A belt guard is screwed to the side of a conveyor's frame tube and must stand a little way off it. Two of these parts set that distance. Sizes are from the tube's outer face.

- The guard's back plate begins 6.95 mm out. It is 5 mm thick, with 6.6 mm holes.
- The tube has two M6 threads, 80 mm apart on one level, in the middle of a flat 47.5 mm high.
- The complete guard weighs about 4.5 kg, with its centre of mass 25 mm out from the tube.
- The guard must not tip on its two screws.
- Dry hall with dust and odd splashes.
- 400 pieces a year.

Both screws sit at the same height, so nothing above or below them stops the guard from tipping outward. Only the width of its footing does, and that sets the diameter.

The guard's moment is 4.5 × 9.81 × 25 = 1,100 N·mm. On a 25 mm disc the lower edge lies 12.5 mm under the screw, so the two screws together hold 1,100 / 12.5 = 88 N. On a footing as small as a 12 mm washer they would hold twice that, and the guard would rock more easily. The disc still fits on the tube's 47.5 mm flat.

The length is 6.95 mm, the distance asked for. The bore is 6.6 mm, an easy fit for M6.

Each piece is drilled and parted from S235 round bar, then faced to length, which keeps the two ends parallel. It is tumbled and zinc plated.

The model, in FreeCAD:

```python
"""Drive guard spacer."""

import FreeCAD as App
import Part
from FreeCAD import Vector

FRAME_Y = 370
TUBE_W = 38.1
FRAME_FACE = FRAME_Y + TUBE_W / 2
HOOD_Y = 396
HOOD_SPACER = (25, 6.6)

length = HOOD_Y - FRAME_FACE
spacer = Part.makeCylinder(HOOD_SPACER[0] / 2, length)
result = spacer.cut(Part.makeCylinder(HOOD_SPACER[1] / 2, length))
Part.show(result)
```
